- This housing closes the grease room on a robot's waist reducer and carries the motor.
- Datum: waist axis and the reducer's flange face; z up.
- Reducer: flange 222 mm, eight M10 places on a 204 mm circle, spigot 182 mm, 22 mm high.
- Gears, module 1: centre gear 106 mm over its teeth, from z = 24 to 34. Pinion 30 mm over its teeth, 66 mm behind the axis, at the end of a 24 mm motor shaft and level with the gear's lower face.
- Motor: 80 mm square, pilot 70 mm, four M5 on 90 mm.
- A fixed 40 mm tube passes through the middle; seal 40 × 52 × 5.
- The shoulder sits on top, on the same M10 circle except the rear place, which is under the motor. Two 6 mm pins locate it, on that circle too: one 67.5° to the left of the front, the other opposite.
- Grease comes from the rear, with the waist at zero, through a window in the room's wall that reaches 54 mm to either side and from z = 7 to 75 mm; air must escape above.
- Room: 256 mm bore. Peak torque 900 Nm. 600 a year.

Height follows from the gears: their lower face is at 24 mm and the shaft is 24 mm long, so the motor's face, and with it the top, lies at 48 mm.

I choose cast iron, sand-cast. It grows with heat almost as the steel gears do, so the 66 mm centre distance keeps its backlash; aluminium would open it by about 0.03 mm over 40 K.

The gear room is 170 mm across. The pinion's far teeth reach 81 mm from the axis, which leaves 4 mm to the wall. The roof is 10 mm thick and holds the seal and motor seats, 5 mm apart. The motor's two front threads go through it into the grease, so their screws must go in with a sealing threadlocker.

Outside, 232 mm leaves metal round the M10 circle. Seven holes go through to the shoulder. The eighth lies under the motor, so it is a blind thread from below. A nipple thread faces the rear, and two M6 vents sit in wells on top, with bosses under them for thread length.

The model, in CadQuery:

```python
"""J1 gear case. J1 is the waist. The reducer's flange face, the brief's datum, lies at z = 100; x points forward."""

import math
import cadquery as cq

PITCH = {5: 0.8, 6: 1.0, 10: 1.5}
TAP_DRILL = {5: 4.2, 6: 5.0, 10: 8.5}
CLEAR = {10: 11}
STOCK = 2  # on cast faces that are machined
DRAFT = math.tan(math.radians(1.3))
LEAD_IN = 0.5
MOTOR_PILOT, MOTOR_PCD, MOTOR_SCREW, MOTOR_SEAT = 70, 90, 5, 3.5
REDUCER_PCD, REDUCER_BOLTS, REDUCER_BOLT, REDUCER_BACK = 204, 8, 10, 182
GEAR_MODULE = 1
CENTRE_TEETH = 104
PINION_TEETH = 28
SEAL = (40, 52, 5)
GEAR_CASE_D, GEAR_CASE_TOP, GEAR_ROOM, GEAR_ROOM_TOP = 232, 148, 170, 138
GEAR_CASE_Z = 100
GEAR_Z = 124
J1_MOTOR = (-GEAR_MODULE * (CENTRE_TEETH + PINION_TEETH) / 2, 0)
NECK_DOWEL_TURN = 67.5


def ring(pcd, count, start=0.0, centre=(0, 0)):
    turns = [math.radians(start + 360 * k / count) for k in range(count)]
    return [(centre[0] + pcd / 2 * math.cos(t), centre[1] + pcd / 2 * math.sin(t)) for t in turns]


def turned(profile):
    """Revolves (r, z) corners about z."""
    return cq.Workplane("XZ").polyline(profile).close().revolve(360, (0, 0, 0), (0, 1, 0))


def seat(d, depth):
    """A fitting bore with a lead-in."""
    r = d / 2
    return turned([(0, -depth), (r, -depth), (r, -LEAD_IN), (r + LEAD_IN, 0), (0, 0)])


def stepped(d, depth, pilot_d, end):
    """A threaded or reamed hole, with the pointed end of its pilot drill."""
    r, pilot = d / 2, pilot_d / 2
    return turned([(0, -end - 0.6 * pilot), (pilot, -end), (pilot, -depth), (r, -depth), (r, 0), (0, 0)])


def tap(size, depth):
    return stepped(size, depth, TAP_DRILL[size], depth + 2 * PITCH[size])


def place(tool, face, spots):
    return face.pushPoints(spots).eachpoint(lambda loc: tool.val().moved(loc), True)


NECK_DOWELS = ring(REDUCER_PCD, 2, NECK_DOWEL_TURN)
CASE_BOLTS = ring(REDUCER_PCD, REDUCER_BOLTS, 180)
MOTOR_SCREWS = ring(MOTOR_PCD, 4, 45, J1_MOTOR)
GEAR_CASE_PORTS, GEAR_CASE_WELL = [(20, -65), (20, 65)], GEAR_CASE_TOP - 5  # plugged vents for the first fill, in wells
GREASE_INLET = (-104, 38, 131)  # x of the nipple's face, y and z of its axis; it looks at the window in the room's wall with the waist at zero

bottom = cq.Workplane(cq.Plane((0, 0, GEAR_CASE_Z), (1, 0, 0), (0, 0, -1)))
top = cq.Workplane("XY", origin=(0, 0, GEAR_CASE_TOP))
nipple = cq.Workplane(cq.Plane(GREASE_INLET, (0, 1, 0), (-1, 0, 0)))

# drafted outside, between the machined faces
r = GEAR_CASE_D / 2
body = turned([
    (0, GEAR_CASE_Z),
    (r - STOCK * DRAFT, GEAR_CASE_Z),
    (r - (GEAR_CASE_TOP - GEAR_CASE_Z + STOCK) * DRAFT, GEAR_CASE_TOP),
    (0, GEAR_CASE_TOP),
])

# wells of the vents
well = turned([(0, 0), (8, 0), (9, 7), (0, 7)]).faces("<Z").edges().fillet(2)
wells = place(well, cq.Workplane("XY", origin=(0, 0, GEAR_CASE_WELL)), GEAR_CASE_PORTS)

# the case's room less the bosses under its vents
bosses = (
    cq.Workplane("XY", origin=(0, 0, GEAR_ROOM_TOP - 3))
    .pushPoints(GEAR_CASE_PORTS)
    .circle(22 / 2)
    .extrude(50)
)
room = (
    cq.Workplane("XY", origin=(0, 0, GEAR_CASE_Z - 10))
    .circle(GEAR_ROOM / 2)
    .extrude(GEAR_ROOM_TOP - GEAR_CASE_Z + 10)
    .faces(">Z").edges().fillet(2)
    .cut(bosses)
    .faces(">Z").edges(cq.selectors.RadiusNthSelector(0)).fillet(2)
)

casting = body.cut(wells).cut(room)

# reducer seat, bolt holes and the thread under the motor
casting = (
    casting
    .cut(place(seat(REDUCER_BACK, GEAR_Z - GEAR_CASE_Z), bottom, [(0, 0)]))
    .cut(top.pushPoints(CASE_BOLTS[1:]).circle(CLEAR[REDUCER_BOLT] / 2).extrude(-(GEAR_CASE_TOP - GEAR_CASE_Z + STOCK)))
    .cut(place(tap(REDUCER_BOLT, 20), bottom, CASE_BOLTS[:1]))
)

# tube hole and seal seat, pinion hole, motor seat and motor threads
casting = (
    casting
    .cut(top.circle((SEAL[0] + 4) / 2).extrude(-11))
    .cut(place(seat(SEAL[1], SEAL[2]), top, [(0, 0)]))
    .cut(top.pushPoints([J1_MOTOR]).circle(34 / 2).extrude(-11))
    .cut(place(seat(MOTOR_PILOT, MOTOR_SEAT), top, [J1_MOTOR]))
    .cut(place(tap(MOTOR_SCREW, 12), top, MOTOR_SCREWS))
)

# nipple face, grease inlet and nipple thread
inlet_r = TAP_DRILL[6] / 2
inlet = turned([(0, -31 - 0.6 * inlet_r), (inlet_r, -31), (inlet_r, 0), (0, 0)])
casting = (
    casting
    .cut(nipple.circle(17 / 2).extrude(9.5))
    .cut(place(inlet, nipple, [(0, 0)]))
    .cut(nipple.circle(6 / 2).extrude(-8))
)

# vents and dowel holes
casting = (
    casting
    .cut(
        cq.Workplane("XY", origin=(0, 0, GEAR_CASE_WELL))
        .pushPoints(GEAR_CASE_PORTS)
        .circle(6 / 2)
        .extrude(-(GEAR_CASE_WELL - GEAR_ROOM_TOP + 3))
    )
    .cut(place(stepped(6, 8, 5.8, 8.5), top, NECK_DOWELS))
)

result = casting
```
